Background: a stereo head's crossbar is a milled trough, 300 mm long and 70 mm wide, that houses two small gear motors and their gears. It needs a cover that keeps dust and fingers out and comes off for service. Positions are from the bar's middle and its top rim.

- M3 threads, 7 mm deep, at +-46 and +-138 mm along and +-32 mm across. The rim there is 6 mm wide.
- Motors: 32 mm across, at +-108.4 mm along, standing 3.5 mm above the rim.
- Turned caps, with spigots of 37.7 mm, close over the motors and are glued to the cover.
- A hand may press on it with 100 N.
- The head tilts at 300 deg/s, so weight up here counts.
- White paint follows.
- Annual quantity: 60.

A flat plate is enough, since the caps take care of the two tall motors. I laser-cut it from 3 mm 6061-T6, which is light and paints well.

The outline is the bar's own, 300 x 70 mm, with 3 mm corners. Pressed with 100 N in mid-span, a strip as wide as the 58 mm gap between the walls sees about 17 MPa, so 3 mm is strong enough without ribs.

Two 38 mm holes let the motors through with 3 mm all round and take the caps' spigots with 0.15 mm of play.

The eight screw holes are the awkward detail. They lie 3 mm from the long edges, which leaves 1.3 mm of metal outside a 3.4 mm hole. I drill them in a jig after cutting. A countersink for M3 would be 6.7 mm wide, more than the 6 mm rim and through the edge, so the holes stay plain and take button heads.

CAD program (CadQuery, mm):

```python
"""Crossbar lid."""

import cadquery as cq

CLEAR = {3: 3.4, 4: 4.5, 5: 5.5, 6: 6.6, 8: 9}  # ISO 273, medium
BAR = (300, 70, 50)
BAR_LID_T = 3
BAR_SIDE = 6
BASELINE = 260
CAP_D = 48
VERGE_MODULE = 0.8
VERGE_PINION = 18
VERGE_GEAR = 36
VERGE_MOTOR_X = BASELINE / 2 - VERGE_MODULE * (VERGE_PINION + VERGE_GEAR) / 2

BAR_LID_HOLES = [(x, j * (BAR[1] - BAR_SIDE) / 2) for x in (-138, -46, 46, 138) for j in (-1, 1)]  # for button heads: the bar's wall is narrower than a countersink
BAR_CAP_HOLES = [(i * VERGE_MOTOR_X, 0) for i in (1, -1)]

lid = (
    cq.Workplane("XY")
    .box(BAR[0], BAR[1], BAR_LID_T, centered=(True, True, False))
    .edges("|Z")
    .fillet(3)
    .faces(">Z")
    .workplane(origin=(0, 0, BAR_LID_T))
    .pushPoints(BAR_LID_HOLES)
    .hole(CLEAR[3])
    .faces(">Z")
    .workplane(origin=(0, 0, BAR_LID_T))
    .pushPoints(BAR_CAP_HOLES)
    .hole(CAP_D - 10)
)

result = lid
```
